Each folding arm of a survey drone swings on one pin; please design it. The fork has two cheeks with 6 mm reamed holes, and their outer seats are 33.2 mm apart, each spot-faced to 9.2 mm diameter. Between the cheeks the arm's two ears turn on plastic bushes with 6 mm bores; the middle of each ear is about 6 mm from the middle of its cheek. In flight a separate lock and the hinge share the rotor's bending: up to 500 N push the ears along the pin, and up to 200 N across it. The lock also pulls the arm against the pin with about 250 N. The pin must not work loose under vibration, yet a dealer must be able to take it out with ordinary keys. Rain, dust and fertiliser reach it. Four per aircraft make 80,000 a year.

Strength is no issue here: 450 N in double shear on a 5.94 mm pin is about 8 MPa. Half of that load at each ear, 6 mm from the middle of the cheek, bends the pin with 1.35 N m, which is about 66 MPa; even soft 304 yields only at some 200 MPa. 500 N along it is 100 MPa in an M3 screw. Corrosion and price decide, so it is 304 stainless, cold headed. At 80,000 a year heading beats turning, and wastes almost no metal.

The shank is 5.94 mm, which slides into 6 mm holes and bushes. An 8.4 mm head, 1.6 mm high, fits the 9.2 mm spot face. The far end has an M3 thread, 7 mm deep, for a screw with a large washer. I make the shank 33.1 mm long, 0.1 less than the distance between the seats, so that the washer clamps on the cheek and not on the pin.

The pin would turn with that screw, so the head has a 3 mm hexagon socket, 2.2 mm deep, formed in the same heading blows. One key holds while the other tightens. The screw needs a thread-locking patch, so that vibration doesn't turn it out. A bevel at the tip leads it through the bushes.

The part in build123d (millimetres):

```python
"""Hinge pin."""

from math import cos, radians, sin
from build123d import *

def sind(angle):
    return sin(radians(angle))


def cosd(angle):
    return cos(radians(angle))


def polar(radius, angle):
    return radius * cosd(angle), radius * sind(angle)


PIN_D = 6
PIN_SEAT = 16.6
Z = Vector(0, 0, 1)


def shape(points, radius=0):
    with BuildSketch() as sketch:
        turn = sum(a[0] * b[1] - b[0] * a[1] for a, b in zip(points, [*points[1:], points[0]]))
        Polygon(*(points if turn > 0 else points[::-1]), align=None)
        if radius:
            fillet(sketch.vertices(), radius)
    return sketch.sketch


def prism(sketch, start, end, draft=0, on=Plane.XY):
    """The sketch extruded between two heights over a plane; with draft it narrows toward the end."""
    solids = [solid for face in sketch.faces() for solid in extrude(face, abs(end - start), dir=Z, taper=draft, mode=Mode.PRIVATE).solids()]
    return [on.location * Pos(0, 0, start) * (solid if end > start else solid.mirror(Plane.XY)) for solid in solids]


def pocket(sketch, start, end, draft=0, on=Plane.XY):
    add(prism(sketch, start, end, draft, on), mode=Mode.SUBTRACT)


def turned(profile, on=Plane.XY):
    """A (radius, height) outline revolved about a plane's normal."""
    return on.location * Solid.revolve(Plane.XZ * shape(profile).face(), 360, Axis.Z)


def hole(at, along, d, depth, **more):
    return {"at": tuple(at), "along": tuple(along), "d": d, "depth": depth, **more}


PITCH = {2: 0.4, 2.5: 0.45, 3: 0.5}


def tapped(at, along, size, depth):
    return hole(at, along, size - PITCH[size], depth + 4.5 * PITCH[size], tap=size, tap_depth=depth)


def drill(holes):
    bores = []
    for h in holes:
        r, deep = h.get("ream", h["d"]) / 2, h["depth"]
        mouth = [(r, h["tap_depth"]), (h["tap"] / 2, h["tap_depth"]), (h["tap"] / 2, -0.3)] if "tap" in h else [(r, -0.3)]
        bores.append(turned([(0, -0.3), (0, deep), (r, deep - 0.6 * r), *mouth], Plane(h["at"], z_dir=h["along"])))
    add(bores, mode=Mode.SUBTRACT)


PIN_L = 2 * PIN_SEAT - 0.1
PIN_PROFILE = [(0, -PIN_L), (PIN_D / 2 - 0.33, -PIN_L), (PIN_D / 2 - 0.03, 0.6 - PIN_L), (PIN_D / 2 - 0.03, 0), (4.2, 0), (4.2, 1.1), (3.7, 1.6), (0, 1.6)]
PIN_HOLES = [tapped((0, 0, -PIN_L), Z, 3, 7)]
PIN_KEY, PIN_SOCKET = 3, (PIN_PROFILE[-1][1], -0.6)  # a hex key holds the pin while its screw is tightened

with BuildPart() as pin:
    add(turned(PIN_PROFILE))
    pocket(shape([polar(PIN_KEY / 2 / cosd(30), 60 * k) for k in range(6)]), *PIN_SOCKET)
    drill(PIN_HOLES)

result = pin.part
```
